Under a motor's power cable box lies a seal against dust and oil mist, 10,000 a year. Take the deck's surface, the motor's middle plane and the box's middle as datum: the box covers 20.5 mm left to 12.5 mm right and 22 mm lengthwise, on three 4.5 mm feet 1 mm high, at 8.5 right and 7.5 to front and rear, and at 17.5 left. An 8 mm cable leaves to the right, its axis 5 mm up, under an arch of 3.6 mm radius from 4.5 to 11.5 mm right, with a crimped ring 8.4 mm across from 7 to 10 mm. The deck ends 10.5 mm in front of the middle, where the stator lies 1.7 mm lower; a notch from 14.4 to 1.6 mm left opens there, and a plug 10 mm wide passes down it beside an earth screw, 1.4 right and 6.1 forward.

Sealing a flat deck, a round cable and a step at once takes a moulded shape, in oil-proof nitrile rubber. The sheet is 1.25 mm thick and the box's feet stop at 1 mm, which sets the squeeze at 20%. Holes let the feet through.

Two saddles rise round the lower half of the cable, one each side of the crimped ring. Their troughs have the arch's 3.6 mm radius, so together they squeeze the 8 mm jacket by 10%. The ring lies in a wider trough between them and stays free to bear on the box.

At the front a lip hangs 2 mm down. It presses 0.3 mm on the stator and as much on the deck's end face, and so shuts the front of the notch; the rubber behind it reaches into the notch. A window of 18.6 by 18.4 mm leaves plug and earth screw within reach when only the box is off.

The model, in FreeCAD:

```python
"""Power box pad. Its lip presses on the stack and the bracket's face, and shuts the notch."""

import FreeCAD as App
import Part
from FreeCAD import Vector

FLATS = 80  # flange and body, over the flats
FRONT_L = 29
SHEET = 0.5
SHEETS = 70
STACK_L = SHEET * SHEETS  # stacked to height within 0.25, with a sheet more or less
STACK_INSET = 0.2  # meets the drafted brackets
PHASE_AT = (-8, -24.5)  # the plug's middle, sideways; the second figure isn't used here
REAR_Y = FRONT_L + STACK_L
DECK_Z = 41.5
NOTCH_X = (PHASE_AT[0] - 5.8, PHASE_AT[0] + 5.8)  # the rubber in the notch, 0.6 short of each side
BOX_Y = (74.5, 106.5)
BOX_X = (-20.5, 12.5)
BOX_W = 22
BOX_CORNER = 1.2
BOX_SCREWS = [(8.5, -7.5), (8.5, 7.5), (-17.5, 0)]
BOX_FOOT_D = 4.5  # three feet stand on the deck and set the pad's squeeze at 20%
GRIP_X = (4.5, 11.5)  # arch and saddle seal on the cable here
FERRULE_X = (7, 10)  # a ring crimped on the jacket lies in a pocket of the arch, which takes the cable's pull and push
FERRULE = (7, 8.4)  # bore and outside, as crimped
GRIP_R = 3.6  # squeezes the jacket by 10%
SADDLE_HALF = 4.8
SADDLE_NIP = 0.5
PAD_FREE = 1.25
PAD_LIP = 1.5
LIP_NIP = 0.3
WINDOW_CORNER = 2
POWER_WINDOW = (-4.9, 18.6, 18.4)  # middle, width and length of the opening round the plug and the earth screw
CABLE_D = 8


def rounded_rectangle(x, y, width, length, corner):
    dx, dy = width / 2 - corner, length / 2 - corner
    centres = [(dx, dy), (-dx, dy), (-dx, -dy), (dx, -dy)]
    arcs = [
        Part.makeCircle(corner, Vector(x + cx, y + cy, 0), Vector(0, 0, 1), 90 * i, 90 * (i + 1))
        for i, (cx, cy) in enumerate(centres)
    ]
    edges = []
    for arc, following in zip(arcs, arcs[1:] + arcs[:1]):
        edges += [arc, Part.makeLine(arc.Vertexes[-1].Point, following.Vertexes[0].Point)]
    return Part.Face(Part.Wire(edges))


def strip(span, low, high, z, height):
    return Part.makeBox(span[1] - span[0], high - low, height, Vector(span[0], low, z))


def window(size):
    """The wires' way through a pad, measured sideways from the motor's middle plane and lengthwise from the middle of its box."""
    return rounded_rectangle(size[0], 0, size[1], size[2], WINDOW_CORNER)


def box_footprint():
    return rounded_rectangle(sum(BOX_X) / 2, 0, BOX_X[1] - BOX_X[0], BOX_W, BOX_CORNER)


def box_pad():
    """The rubber sheet under a box, drawn free, with a saddle each side of the ferrule that presses the cable into the box's arch."""
    pad = box_footprint().extrude(Vector(0, 0, PAD_FREE))
    saddles = [
        strip(span, -SADDLE_HALF, SADDLE_HALF, PAD_FREE, CABLE_D / 2 + SADDLE_NIP)
        for span in ((GRIP_X[0], FERRULE_X[0]), (FERRULE_X[1], GRIP_X[1]))
    ]
    pad = pad.multiFuse(saddles).removeSplitter()
    for span, radius in ((GRIP_X, GRIP_R), (FERRULE_X, FERRULE[1] / 2)):
        start = Vector(span[0], 0, PAD_FREE + CABLE_D / 2)
        pad = pad.cut(Part.makeCylinder(radius, span[1] - span[0], start, Vector(1, 0, 0)))
    return pad


def pad_holes(size):
    holes = [window(size)]
    for x, y in BOX_SCREWS:
        holes.append(Part.Face(Part.Wire(Part.makeCircle(BOX_FOOT_D / 2, Vector(x, y, 0)))))
    return holes


drop = DECK_Z - FLATS / 2 + STACK_INSET + LIP_NIP
face = REAR_Y - BOX_Y[0]

lip = rounded_rectangle(sum(BOX_X) / 2, face - PAD_LIP / 2 + LIP_NIP, BOX_X[1] - BOX_X[0], PAD_LIP, 0.5)
lip = lip.translated(Vector(0, 0, -drop)).extrude(Vector(0, 0, drop + PAD_FREE))
notch = strip(NOTCH_X, face, -POWER_WINDOW[2] / 2, -drop, drop)

pad = box_pad().fuse(lip).removeSplitter()
pad = pad.fuse(notch).removeSplitter()
for hole in pad_holes(POWER_WINDOW):
    pad = pad.cut(hole.translated(Vector(0, 0, -5)).extrude(Vector(0, 0, 10)))

result = pad.removeSplitter()
Part.show(result)
```
